A folded latch swings on the arm of an oven door hinge. This rivet is its pivot, and also keeps the latch where a finger leaves it.

From the arm's middle plane outwards:
- arm 4 mm thick, with a 4.2 mm hole;
- latch cheeks 1 mm thick, 6.15 mm over their outer faces, with a 4.2 mm hole in the cheek on the washer's side and a 3.2 mm hole in the other;
- on one side only, a DIN 137 B wave washer for M4, bore 4.3 mm, 0.5 mm thick when flat, which must stay pressed to a height of 0.55 mm;
- room for 6 mm to each side of the middle plane.

The latch puts about 60 N across the rivet. It must turn on the arm without being clamped. Temperature up to 130 °C; 300,000 a year.

The difficulty is the washer's 0.55 mm gap: an ordinary rivet would squeeze it shut when set. So this one has a shoulder. The 4 mm shank passes through the washer, one cheek and the arm, and ends against the inside of the other cheek. Only a 3 mm tenon goes through that cheek, and setting it clamps the cheek alone. The 5.7 mm from head to shoulder then fix the gap, whatever the setting force.

The shank fits the washer's bore and the arm's hole. The head is 7.5 mm across, to bear on the washer, and the set end 5 mm. Both are 1.2 mm high, so the longer side reaches 4.8 mm from the middle plane.

Even the tenon alone would see only 60 / 7.1 = 8 MPa in shear. Soft C10C is enough and sets easily. It is headed in two blows and blackened.

The model, in OpenSCAD:

```openscad
// Latch rivet, as set, with its head and the washer's side at -Z.
//
// The origin is midway between the head and the set end; the arm's middle plane is at Z = +0.275.

$fn = 96;

ARM_T = 4;
LATCH_T = 1;
LATCH_PLAY = 0.15;  // as folded; the wave washer closes it and keeps the latch where it is put
WAVE_GAP = 0.55;
LATCH_RIVET = [4, 3, 7.5, 5, 1.2];
LATCH_W = ARM_T + LATCH_PLAY + 2 * LATCH_T;
grip = LATCH_W + WAVE_GAP;
near_wall = LATCH_T;
far_wall = 0;

shank = LATCH_RIVET[0];
tenon = LATCH_RIVET[1];
head = LATCH_RIVET[2];
tail = LATCH_RIVET[3];
high = LATCH_RIVET[4];

// Half section of a head that stands on y = 0, its outer rim rounded
module head_profile(diameter) {
    r = high / 2;
    hull() {
        square([diameter / 2, high - r]);
        square([diameter / 2 - r, high]);
        translate([diameter / 2 - r, high - r]) circle(r);
    }
}

rotate_extrude() {
    translate([0, -grip / 2]) square([tenon / 2, grip]);
    translate([0, far_wall - grip / 2])
        square([shank / 2, grip - near_wall - far_wall]);
    mirror([0, 1]) translate([0, grip / 2]) head_profile(head);
    translate([0, grip / 2]) head_profile(tail);
}
```
